A 600 W servo motor hangs shaft-up inside a robot's base and drives the vertical main axis through a toothed belt; this part carries the motor and lets a fitter tension the belt. Measured from the main axis, two downward-facing pillars, 15 mm across with M6 threads, stand 46.7 mm ahead and 46.7 mm to each side, and the motor's axis belongs 46.6 mm ahead, with about 3 mm of adjustment along that line. The motor weighs 2.1 kg and has a 60 mm square flange 8 mm thick, a 50 mm pilot and four M4 clearance holes on a 70 mm circle; the belt pulls with up to 330 N, 19.5 mm above the flange. The space is closed and dry, and 400 are needed a year.

The motor has to slide toward and away from the main axis and then stay put under 330 N. A flat plate does both, so I laser cut it from 5 mm S235 and tap it; 400 a year doesn't pay for a press tool.

The middle is a 61 mm square against the motor flange. Two rounded ears reach the pillars and make the plate 110 mm long. The M6 holes are slots, 6.6 mm wide with 3 mm of travel along the belt's pull. Even at 9 kN each and 0.12 friction, two M6 hold 2 × 9000 × 0.12 = 2.2 kN, well over the belt's pull.

The pilot hole is 50.3 mm, which centres the motor closely enough because the belt is tensioned afterwards. Four M4 threads go right through, so the motor is screwed on from its own side without nuts.

The model, in CadQuery:

```python
"""J1 motor plate.

The origin is on the motor's axis, 46.59 mm ahead of the main axis, in the underside that lies on the motor's flange; x points ahead and z up.
"""

import math
import cadquery as cq

CLEAR = {2.5: 2.9, 3: 3.4, 4: 4.5, 5: 5.5, 6: 6.6, 8: 9, 10: 11}
TALL = {"frame": 60, "pilot": 50, "pcd": 70, "m": 4}
BELT_PITCH = 3
BELT1 = {"teeth": 80, "driver": 36, "driven": 60}
J1_PLATE_T = 5
HANGER = 46.7
HANGER_D = 15
PILOT_PLAY = 0.3
SLOT_TRAVEL = 3


def belt_centres(belt):
    """The distance between the axes at which the belt is taut."""
    r1, r2 = (teeth * BELT_PITCH / (2 * math.pi) for teeth in (belt["driver"], belt["driven"]))
    rest = belt["teeth"] * BELT_PITCH - math.pi * (r1 + r2)
    return round((rest + math.sqrt(rest**2 - 8 * (r2 - r1) ** 2)) / 4, 2)


HANGER_POINTS = [(HANGER, HANGER), (HANGER, -HANGER)]


def j1_motor_plate():
    """Its screws sit in slots, so that the motor slides to tighten its belt."""
    points = [(x - belt_centres(BELT1), y) for x, y in HANGER_POINTS]
    hangers = (
        cq.Workplane("XY")
        .center(HANGER - belt_centres(BELT1), 0)
        .slot2D(2 * HANGER + HANGER_D + 2, HANGER_D + 2, 90)
        .extrude(J1_PLATE_T)
    )
    return (
        cq.Workplane("XY")
        .box(TALL["frame"] + 1, TALL["frame"] + 1, J1_PLATE_T, centered=(True, True, False))
        .edges("|Z")
        .fillet(6)
        .union(hangers)
        .faces(">Z")
        .workplane(origin=(0, 0, 0))
        .tag("top")
        .hole(TALL["pilot"] + PILOT_PLAY)
        .workplaneFromTagged("top")
        .pushPoints(points)
        .slot2D(SLOT_TRAVEL + CLEAR[6], CLEAR[6])
        .cutThruAll()
        .workplaneFromTagged("top")
        .polarArray(TALL["pcd"] / 2, 45, 360, 4)
        .hole(TALL["m"])
    )


result = j1_motor_plate()
```
